A frameless motor in a robot's elbow needs a housing that also carries the rotor's rear bearing and a brake. Lengths count from the cover in front, which has an 85 mm pilot, 1.5 mm high, and lets six M3 screws on a 98 mm circle through. The stator is 85 mm across and lies from 9 to 41 mm, with end windings 79 mm across and 5 mm longer each way. The bearing is 42 mm outside and 7 mm wide, from 47.5 mm. The 76 mm brake sits at 55.5 mm on three M4 screws on a 64 mm circle and holds 3.5 N m. Three 3 mm motor leads pass it just outside its edge, 18° apart. Counter-clockwise, seen from the brake, one brake screw lies 10° on from a cover screw, and the middle lead 40° on from that brake screw. A carrier of 91.04 mm bore slides over the rear, and the whole goes in through a 106 mm bore. The air gap is 0.6 mm at 3,000 rpm. 40 a year.

With a 0.6 mm air gap, stator bore and bearing seat must run true to each other. The case is turned from 6061-T6 bar with pilot bore and bearing seat cut in one chucking. Aluminium also leads the motor's heat forward into the joint.

One bore of 85.04 mm takes the cover's pilot and the stator, which is bonded in against a step at 41 mm. Outside it is 91 mm to fit the carrier, which leaves a wall of 3 mm. The front flange is 4 mm thick and 105.4 mm across, so it passes the 106 mm bore.

The end wall is 8 mm thick. It holds the bearing in a 42.04 mm seat against a 1 mm lip, and its full thickness is thread for the three M4 brake screws. Three 3.5 mm holes on a 79.5 mm circle let the motor leads out beside the brake.

CAD program (CadQuery, mm):

```python
"""Medium motor case. Its front face, which lies on the cover, is at z = 46, and z runs toward the brake."""

import cadquery as cq

CLEAR = {3: 3.4}  # ISO 273 medium
LEAD_IN = 0.4  # chamfer on turned edges
BOND = 0.04  # play in a bonded seat
REAR_BEARING_W = 7
CARRIER_SCREWS = 100  # angle of the first brake screw

body, body_end = 106, 46
case_bolts = (3, 6, 98)  # thread, count, bolt circle diameter
brake_bolts = (4, 3, 64)
stator, stack, winding = 85, 32, 5
case_d = 91
bearing = (30, 42)
brake_d = 76
lead = 3.5

CASE_FLANGE = 4
PLUG_MOTOR, PLUG_PHASES = 140, 18  # angle of the middle phase lead, and the step between leads

# stations along the axis, from the output face inward
stack0 = body_end + winding + 4
stack1 = stack0 + stack
wall0 = stack1 + winding + 1.5
brake0 = wall0 + REAR_BEARING_W + 1
seat_end = wall0 + REAR_BEARING_W
flange_end = body_end + CASE_FLANGE

bore, seat = (stator + BOND) / 2, (bearing[1] + BOND) / 2
flange_r, case_r = body / 2 - 0.3, case_d / 2
lip_r, wall_r = seat - 1.5, bore - 2

# half section of (radius, z), with the lead-in chamfers on its outside corners
profile = [
    (bore, body_end + LEAD_IN),
    (bore + LEAD_IN, body_end),
    (flange_r - LEAD_IN, body_end),
    (flange_r, body_end + LEAD_IN),
    (flange_r, flange_end - LEAD_IN),
    (flange_r - LEAD_IN, flange_end),
    (case_r, flange_end),
    (case_r, brake0 - LEAD_IN),
    (case_r - LEAD_IN, brake0),
    (lip_r + LEAD_IN, brake0),
    (lip_r, brake0 - LEAD_IN),
    (lip_r, seat_end + LEAD_IN),
    (lip_r + LEAD_IN, seat_end),
    (seat, seat_end),
    (seat, wall0 + LEAD_IN),
    (seat + LEAD_IN, wall0),
    (wall_r, wall0),
    (wall_r, stack1 + LEAD_IN),
    (wall_r + LEAD_IN, stack1),
    (bore, stack1),
]
case = cq.Workplane("XZ").polyline(profile).close().revolve(360, (0, 0), (0, 1))

case_holes = (
    cq.Workplane("XY", origin=(0, 0, body_end))
    .polarArray(case_bolts[2] / 2, 180 / case_bolts[1], 360, case_bolts[1])
    .circle(CLEAR[case_bolts[0]] / 2)
    .extrude(CASE_FLANGE)
)
brake_holes = (
    cq.Workplane("XY", origin=(0, 0, wall0))
    .polarArray(brake_bolts[2] / 2, CARRIER_SCREWS, 360, brake_bolts[1])
    .circle(brake_bolts[0] / 2)
    .extrude(brake0 - wall0)
)
lead_holes = (
    cq.Workplane("XY", origin=(0, 0, stack1))
    .polarArray((brake_d + lead) / 2, PLUG_MOTOR - PLUG_PHASES, PLUG_PHASES, 3, fill=False)
    .circle(lead / 2)
    .extrude(brake0 - stack1)
)

result = case.cut(case_holes).cut(brake_holes).cut(lead_holes)
```
